Two upright plates, port and starboard, carry a 16 kg underwater vehicle, serve as its skids and give a hand-hold for lifting; one hand may take all 160 N. Measured from mid-length at the bottom edge, each meets a floor with an 11 mm tenon, 424 long, centred 14.5 up, and two deck panels end to end with 11 mm tenons centred at 209.5 and 210.5. M5 screws enter the floor at 0 and ±203 (15 up), the deck at ±42 and ±214 (210 up) and one cleat at ±30 (223 up). Thrusters of 50 N bolt on at ±150, 262 up, by four M3 on a 19 mm circle, and lamps by M4 at 239.5 from the middle, 43 and 158 up. Thruster jets 78 mm across leave sideways, centred 155 up. A dome reaching 253 forward must not touch a wall first. 100 are needed a year, for river and sea.

The plate has to be stiff, weigh nothing in water and survive rocks. HDPE sheet does that without a coating, and a router cuts it without tooling. At 15 mm thick, a 3 mm groove for each tenon leaves 12 mm behind it. The grooves are 11.2 wide with a 0.8 chamfer, so the tenons find their way in.

The outline is 520 × 290, which puts its ends 7 mm beyond the dome. A window of 464 × 162 lets the jets out, all but their top 4 mm, which meet the strip that carries the deck. Above the deck, a slot of 240 × 28 leaves a grip 18 high: 160 × 240 / 8 = 4,800 N mm on about 780 mm³ is 6 MPa, roughly a quarter of HDPE's yield. Outer edges are rounded by 3 mm for the hand.

The two deck grooves are offset by half a millimetre up and down, and the lamp holes are repeated at both ends. Turned end for end, the same plate therefore fits the other side.

The part in build123d (millimetres):

```python
"""Side plate, lying on its inner face: x runs lengthwise from the middle, y up from the bottom edge, z outward. Names in Y and Z follow the vehicle, and are x and y here."""

from math import cos, radians, sin
from build123d import *

SIDES = (1, -1)
BASE = (Align.CENTER, Align.CENTER, Align.MIN)
CLEAR = {2: 2.4, 2.5: 2.7, 3: 3.4, 4: 4.5, 5: 5.5, 6: 6.6}  # ISO 273


def polar(radius, count, start=0):
    return [(radius * cos(radians(start + 360 * k / count)), radius * sin(radians(start + 360 * k / count))) for k in range(count)]


def mirrored(half):
    """A closed outline from its right half."""
    return half + [(-x, *rest) for x, *rest in reversed(half) if x]


LENGTH, WIDTH, HEIGHT = 520, 390, 290
SIDE_T, PANEL_T, SIDE_ROUND = 15, 12, 3
TENON_T = 11
DADO, DADO_W, DADO_LEAD = 3, TENON_T + 0.2, 0.8  # grooves in the side plates take the tenons, over a chamfer
INSIDE = WIDTH / 2 - SIDE_T
FLOOR_Z, AXIS_Z = 15, 210  # middle of the floor; middle of the deck and axis of the electronics housing
DECK_TOP = AXIS_Z + PANEL_T / 2
SIDE_OUTLINE = mirrored([(LENGTH / 2, 0, 45), (LENGTH / 2, 205, 150), (215, HEIGHT, 35)])
SIDE_WINDOW = mirrored([(232, 28, 22), (232, 190, 22)])
HANDLE_SLOT = mirrored([(120, 244, 13), (120, 272, 13)])
FLOOR_Y = 212
FLOOR_SCREWS_Y = (-203, 0, 203)
DECK_SCREWS_Y = (42, 214)
CLEAT = (20, 76, 14)  # ties the fore and aft deck panels together under the handle
CLEAT_SIDE_Y = 30
CLEAT_Z = DECK_TOP + CLEAT[2] / 2
PAD_R, PAD_HOLES = 49, polar(9.5, 4)  # T200 mounting pattern, 4 x M3 on a circle of 19
UPRIGHT_AT = (INSIDE - PAD_R, 150, 262)
LAMP_Z = (181, 66)
LAMP_CLAMP_Y = -239.5
LAMP_SCREW_DROP = 23


def outline(corners, plane=Plane.XY):
    """A sketch through corners (x, y) or (x, y, radius)."""
    with BuildSketch(plane) as sketch:
        Polygon(*[c[:2] for c in corners], align=None)
        for x, y, radius in (c for c in corners if len(c) == 3):
            fillet(sketch.vertices().sort_by_distance((x, y, 0))[0], radius)
    return sketch.sketch


def rod(radius, z0, z1, spots=((0, 0),), mode=Mode.ADD):
    with Locations(*[(x, y, min(z0, z1)) for x, y in spots]):
        Cylinder(radius, abs(z1 - z0), align=BASE, mode=mode)


def holes(d, z0, z1, spots=((0, 0),)):
    rod(d / 2, z0, z1, spots, Mode.SUBTRACT)


FRAME_SCREWS = [(y, FLOOR_Z) for y in FLOOR_SCREWS_Y] + [(s * y, AXIS_Z) for y in DECK_SCREWS_Y for s in SIDES] + [(s * CLEAT_SIDE_Y, CLEAT_Z) for s in SIDES]
SIDE_HOLES = {5: FRAME_SCREWS,
              4: [(s * LAMP_CLAMP_Y, z - LAMP_SCREW_DROP) for s in SIDES for z in LAMP_Z],
              3: [(s * UPRIGHT_AT[1] + u, UPRIGHT_AT[2] + v) for s in SIDES for u, v in PAD_HOLES]}


def side_shape():
    with BuildSketch() as shape:
        add(outline(SIDE_OUTLINE))
        add(outline(SIDE_WINDOW), mode=Mode.SUBTRACT)
        add(outline(HANDLE_SLOT), mode=Mode.SUBTRACT)
    return shape.sketch


def dados():
    """One groove for the floor and one for each deck panel. A tenon is flush with one face, and one of the two deck panels lies turned over."""
    off, grooves = (PANEL_T - TENON_T) / 2, []
    for y, z, long in ((0, FLOOR_Z - off, 2 * FLOOR_Y), *((s * LENGTH / 4, AXIS_Z - s * off, LENGTH / 2) for s in SIDES)):
        with BuildSketch() as shape:
            with Locations((y, z)):
                SlotCenterToCenter(long, DADO_W)
        grooves.append(shape.sketch)
    return grooves


with BuildPart() as plate:
    extrude(side_shape(), SIDE_T)
    fillet(plate.edges().group_by(Axis.Z)[-1], SIDE_ROUND)
    for dado in dados():
        extrude(dado, DADO, mode=Mode.SUBTRACT)
        extrude(Pos(0, 0, DADO_LEAD) * dado, -DADO_LEAD, taper=-45, mode=Mode.SUBTRACT)
    for size, spots in SIDE_HOLES.items():
        holes(CLEAR[size], 0, SIDE_T, spots)

result = plate.part
```
